On a belt sharpener, each belt is tightened by a stud that slides along an arm of the head. This piece joins the stud to its spring and keeps the stud from turning. The arm is 10 mm wide and 6 mm thick. The stud's end stands 0.1 mm above the arm's top and has an M3 thread.

From the stud's middle position it moves 2 mm rearward and 3 mm forward, the latter to slip a belt on. The arm ends 16 mm behind the stud. A compression spring of 4.2 mm diameter comes out of a hole in that end, at half the arm's thickness, and must be 14 mm long when its inner end lies 10 mm behind the stud. It pushes rearward with about 12 N, and with about 18 N when the stud is fully forward. Nothing may hang below the arm by more than 1 mm. 6,000 a year, two for each machine.

A saddle folded from 1 mm DC01 sheet does both jobs in one piece. The top has a 3.4 mm hole for the stud's screw. Two skirts, 26 mm long, hang beside the arm with 0.7 mm of play on each side and stop the saddle from turning. They reach almost to the arm's underside.

A tongue 6 mm wide runs back and bends down behind the arm. Its inner face is 24 mm behind the stud, which gives the spring its 14 mm. With the stud fully forward, 5 mm still separates it from the arm's end. The spring acts 3.6 mm below the middle of the sheet, so the bend sees 12 × 3.6 = 43 N·mm, about 43 MPa. With the stud fully forward it sees 18 × 3.6 = 65 N·mm, about 65 MPa, which is still less than half of DC01's yield strength of at least 140 MPa.

The blank is cut by laser and all three bends have a 1 mm radius. Chrome plating keeps it sliding and free of rust.

CAD program (OpenSCAD, mm):

```openscad
// Idler slide.

$fn = 96;

half = 4.7;
end = -23;
t = 1;
radius = 1;  // inside the bends
outer = radius + t;

start = -15;  // where the tongue leaves the base
length = 26;
corner = 1;   // rounding at the free edges
eps = 0.01;

// Half of a folded strip: flat from x = 0 towards -x, then bent down
module fold(flat, leg) {
    translate([-flat, -radius]) {
        translate([0, radius]) square([flat + eps, t]);
        intersection() {
            difference() {
                circle(r = outer);
                circle(r = radius);
            }
            translate([-outer, 0]) square(outer);
        }
        translate([-outer, -leg]) square([t, leg]);
    }
}

// Outline of a folded-down flap, with its lower corners rounded
module flap(width, leg) {
    hull() {
        for (s = [-1, 1])
            translate([s * (width / 2 - corner), -radius - leg + corner])
                circle(r = corner);
        translate([-width / 2, t]) square([width, 1]);
    }
}

// The base with its two skirts, folded down
module channel() {
    intersection() {
        translate([start, 0, 0])
            rotate([90, 0, 90])
                linear_extrude(length) {
                    fold(half, 5);
                    mirror([1, 0]) fold(half, 5);
                }
        translate([start + length / 2, 0, 0])
            rotate([90, 0, 0])
                linear_extrude(2 * (half + outer) + 2, center = true)
                    flap(length, 5);
    }
}

// The narrow tongue, folded down at its end
module tongue() {
    intersection() {
        translate([start, 0, 0])
            rotate([90, 0, 0])
                linear_extrude(6, center = true)
                    fold(start - end, 5.5);
        translate([end - outer - 1, 0, 0])
            rotate([90, 0, 90])
                linear_extrude(start - end + outer + 2)
                    flap(6, 5.5);
    }
}

difference() {
    union() {
        channel();
        tongue();
    }
    translate([0, 0, -eps]) cylinder(d = 3.4, h = t + 2 * eps);
}
```
